- Cushions a robot's knee as it straightens, before a metal stop is reached.
- It stands in a slot 18 mm wide, in a round pocket 17.6 mm across and 6 mm deep in the slot's floor. Heights are measured from that floor.
- A 9 mm aluminium rib backs it on one side.
- From the other side comes the tooth of a link. The link turns about an axis 30 mm high, 3.5 mm from the pocket's centre, away from the rib.
- The tooth's face is radial and reaches 24 mm from that axis. The link's hub has a radius of 12.5 mm. A 3.2 mm fillet leads from the hub to the tooth's face, and the tooth's tip is rounded to 1.5 mm.
- The tooth's flat face meets the pad upright. The metal stop follows after about 8° of the link's turn.
- A falling lower leg brings 4.5 J.
- 40 a year; no fastener that could work loose.

Stopping 4.5 J within 8° calls for an elastic block that fills the space there is. I cut it from 18 mm polyurethane rod of 95 Shore A. Pressed into the 17.6 mm pocket, it holds by its own squeeze, and a 0.4 mm chamfer starts it.

It is 22 mm long, 6 of them in the pocket. Its top then stands 16 mm above the floor, 1.5 mm under the link's hub.

The tooth arrives upright, in the plane of its axis, so the upper 11 mm of the pad is milled flat in that plane, 3.5 mm from the centre. The flat part of the tooth, about 7 mm high, lands on this face and not on a round edge. The fillet at the tooth's root touches the pad's top edge about 2° sooner and dents it by up to 0.5 mm, which the polyurethane takes. Behind the flat lie 12.5 mm of polyurethane up to the rib. Eight degrees at a mean radius of 19 mm press it in by 2.6 mm, about a fifth. I expect it to take 6 J or more, which a drop test must confirm.

The part in build123d (millimetres):

```python
"""Knee pad.

Z = 0 is the pocket's bottom, 6 mm below the slot's floor; X points away from the rib.
SLOT_FLOOR and PAD_TOP are depths below the link's axis.
"""

from build123d import *

LEAD = 0.4  # lead-in chamfer of the pad's foot
CRANK = 43.5  # from the knee's axis to the link's; PAD_AT runs from the knee's axis to the pad's centre
SLOT_FLOOR = 30
PAD_D = 18
PAD_AT = 40
PAD_TOP = 14
PAD_FOOT = 6
PAD_FLAT = 11
PAD_L = SLOT_FLOOR + PAD_FOOT - PAD_TOP

with BuildPart() as pad:
    with BuildSketch():
        Circle(PAD_D / 2)
    extrude(amount=PAD_L)
    chamfer(pad.edges().sort_by(Axis.Z)[0], LEAD)
    with Locations((CRANK - PAD_AT, 0, PAD_L)):
        Box(PAD_D, PAD_D, PAD_FLAT, align=(Align.MIN, Align.CENTER, Align.MAX), mode=Mode.SUBTRACT)

result = pad.part
```
